Job: close the lower end of a trailer mover's spine and carry the emergency stop at one end, the charging socket at the other. The same part is used twice.

Datum: centre of the spine's end face at ground level; x out, y across, z up, mm.
- M5 threads in the spine, 14 deep, at y ±38, z 39.5.
- An upper cover begins at z 119.
- Both devices mount in a 22 mm panel hole at z 74. The stop's collar is 29.5 wide and its 30 mm head stands 39 off the panel; behind the panel it needs 46 with its plug, and the spine has 40 free.
- The stop must be easy to hit, with its collar sheltered from knocks.
- Belt adjusters stand at y ±39 to ±51, z 54 to 86, and must be covered. Their feet reach x 12, or 15 with the belt taken up, and their screws x 20.
- The wheels' flange discs turn beside the cap, from y ±55.5 outwards.
- Nothing below z 20.
- Rain, sun, grit. 1,000 a year.

An outdoor cover with a deep pocket, made 1,000 times a year, suits injection-moulded ASA. The wall is 2.5 mm, with about 2 degrees of draft, and 1.3 at the screw pockets and their bosses.

The device sits on the floor of a pocket 62 mm wide, from z 52 to 105. The floor is 11 mm out from the spine, so the device and its plug reach 35 mm in, within the 40 that are free. At that height the cap's front is about 33 mm out. The stop's collar therefore lies inside the pocket, while the head stands about 17 mm proud for a hand to hit. There are 16 mm beside the head for fingers to turn it free.

Outside the pocket the shell is 108 mm wide, which covers the belt adjusters. Its underside starts at about z 25 and rises towards the front. The panel hole is 22.3 mm. Two M5 screws pass through 4 mm seats at the bottom of 10.5 mm pockets, and the inside corners at their bosses have 0.6 mm radii.

The side walls are thinner beside the belt adjusters. With 2.5 mm of wall there, the inside would narrow from 103 mm at the rim to 102 at x 15, and with the belt taken up their feet are 102 wide there, so nothing would be left for tolerances. The inside of each side wall is therefore cut back by 0.5 mm, from the rim to x 20 and from z 50 to 90, with rounded ends. That leaves 2 mm of wall and nearly 0.5 mm of room beside each foot, and the outside stays clear of the flange discs. The cut runs 4 mm past the feet above and below, because they can turn a little as they are tightened.

The ASA is black, but an emergency stop needs a yellow background. At that end a yellow outdoor vinyl label, 58 x 49 mm with a 22.5 mm hole for the stop 4.5 mm below its middle, therefore covers the pocket's floor. From above, the head would hide most of a narrow ring round the collar. The label is stuck on before the stop goes in, and the collar then clamps it.

The model, in CadQuery:

```python
"""Lower cap. Here x is across, y up from the ground and z out from the spine's end: the brief's y, z and x."""

import math
import cadquery as cq

CLEAR = {3: 3.4, 4: 4.5, 5: 5.5, 6: 6.6, 8: 9}
LOW_RIB_Z = 39.5
CAP_DRAFT = 2
CHIN_FILLET = 1.25
BOSS_FILLET = 0.6
SEAT_FILLET = 0.4
EAR_Z = 213
NOSE_Y = 54
CAP_SEAT, CAP_BORE = 4, 10.5
CHIN_WALL, CHIN_LOW, CHIN_TOP, CHIN_TOP_OUT, CHIN_KNEE_Z, CHIN_KNEE_OUT = 2.5, 25, 118.7, 41, 44, 27
POCKET_W, POCKET_LOW, POCKET_HIGH, POCKET_FLOOR = 62, 52, 105, 11
BUTTON_Z, BUTTON_HOLE, CHIN_SCREW_Y = 74, 22.3, 38
FOOT_Z, FOOT_ROOM, FOOT_WALL = 70, (8, 46, 20), 2  # relief in the side walls for the belt adjusters' feet, and the wall left there


def tan(degrees):
    return math.tan(math.radians(degrees))


def both_sides(half):
    """The corners of one half and of their mirror image in the y axis."""
    return half + [(-x, y) for x, y in half[::-1]]


def near(x, y, z):
    return cq.selectors.NearestToPointSelector((x, y, z))


def pair(tool, x, y, z=0):
    """A tool placed on the left and on the right."""
    return tool.translate((-x, y, z)).union(tool.translate((x, y, z)))


def cone(low_radius, high_radius, height):
    return cq.Workplane(obj=cq.Solid.makeCone(low_radius, high_radius, height))


def rounded(width, height, radius):
    return cq.Sketch().rect(width, height).vertices().fillet(radius)


def ridges(part):
    """The sharp outward edges of a room in a moulding, but for those on its rim."""
    shape = part.val()
    edges = []
    for edge in shape.Edges():
        middle = edge.positionAt(0.5)
        sides = [face.normalAt(middle) for face in edge.ancestors(shape, "Face").Faces()]
        if (middle.z > 0.1 and math.degrees(sides[0].getAngle(sides[-1])) > 5
                and not shape.isInside(middle + (sides[0] - sides[-1]).normalized() * 0.05)):
            edges.append(edge)
    return part.newObject(edges)


def screw_pocket(deep):
    return cone(CAP_BORE / 2, CAP_BORE / 2 + 0.6, deep).faces("<Z").edges().fillet(SEAT_FILLET)


def chin_body(inset):
    """The lower end cap filled in, less a skin."""
    rise = CHIN_TOP_OUT * tan(CAP_DRAFT)
    profile = (
        cq.Workplane("ZY", origin=(NOSE_Y + 1, 0, 0))
        .polyline([
            (-9, CHIN_LOW - 0.3),
            (CHIN_KNEE_OUT - 12, CHIN_LOW + 0.5),
            (CHIN_KNEE_OUT, CHIN_KNEE_Z),
            (CHIN_TOP_OUT, CHIN_TOP - rise),
            (-9, CHIN_TOP + 0.3),
        ])
        .close()
    )
    if inset:
        profile = profile.offset2D(-inset, "intersection")
    body = (
        profile.extrude(2 * (NOSE_Y + 1))
        .edges(near(0, CHIN_KNEE_Z, CHIN_KNEE_OUT))
        .fillet(14 - inset)
        .edges(near(0, CHIN_LOW + 0.5, CHIN_KNEE_OUT - 12))
        .fillet(10 - inset)
    )
    y = NOSE_Y - inset
    side = (y - 0.7, 22 - inset * 0.3)
    section = (
        cq.Workplane("XZ")
        .polyline(both_sides([(y, 0), side, (y - 11.5, CHIN_TOP_OUT + 2)]))
        .close()
        .extrude(-EAR_Z)
        .edges(near(-side[0], EAR_Z / 2, side[1]) + near(side[0], EAR_Z / 2, side[1]))
        .fillet(12)
    )
    pocket = (  # pocket for the stop button or charging socket
        cq.Workplane("XY", origin=(0, (POCKET_LOW + POCKET_HIGH) / 2, POCKET_FLOOR - inset))
        .placeSketch(rounded(POCKET_W + 2 * inset, POCKET_HIGH - POCKET_LOW + 2 * inset, 3 + inset))
        .extrude(CHIN_TOP_OUT, taper=-CAP_DRAFT)
        .faces("<Z")
        .edges()
        .fillet(CHIN_FILLET + inset)
    )
    return body.intersect(section).cut(pocket)


def chin_outside():
    return chin_body(0).cut(pair(screw_pocket(CHIN_KNEE_OUT), CHIN_SCREW_Y, LOW_RIB_Z, CAP_SEAT))


room = ridges(chin_body(CHIN_WALL)).fillet(CHIN_FILLET)
room = room.cut(pair(cone(CAP_BORE / 2 + 2.5, CAP_BORE / 2 + 3.1, CHIN_KNEE_OUT), CHIN_SCREW_Y, LOW_RIB_Z))
room = ridges(room).fillet(BOSS_FILLET)

relief = (
    cq.Workplane("XY")
    .placeSketch(rounded(*FOOT_ROOM[:2], 3))
    .extrude(FOOT_ROOM[2], taper=CAP_DRAFT)
    .faces(">Z")
    .edges()
    .fillet(CHIN_FILLET)
)
foot_x = NOSE_Y - FOOT_WALL - FOOT_ROOM[0] / 2

chin = chin_outside().cut(room).cut(pair(relief, foot_x, FOOT_Z))
# At the stop's end a yellow label, which isn't drawn, covers the pocket's floor
chin = chin.cut(  # IEC 60947 panel hole
    cq.Workplane("XY", origin=(0, BUTTON_Z, 0)).circle(BUTTON_HOLE / 2).extrude(POCKET_FLOOR)
)
chin = chin.cut(pair(cone(CLEAR[5] / 2 + 0.1, CLEAR[5] / 2, CAP_SEAT), CHIN_SCREW_Y, LOW_RIB_Z))

result = chin
```
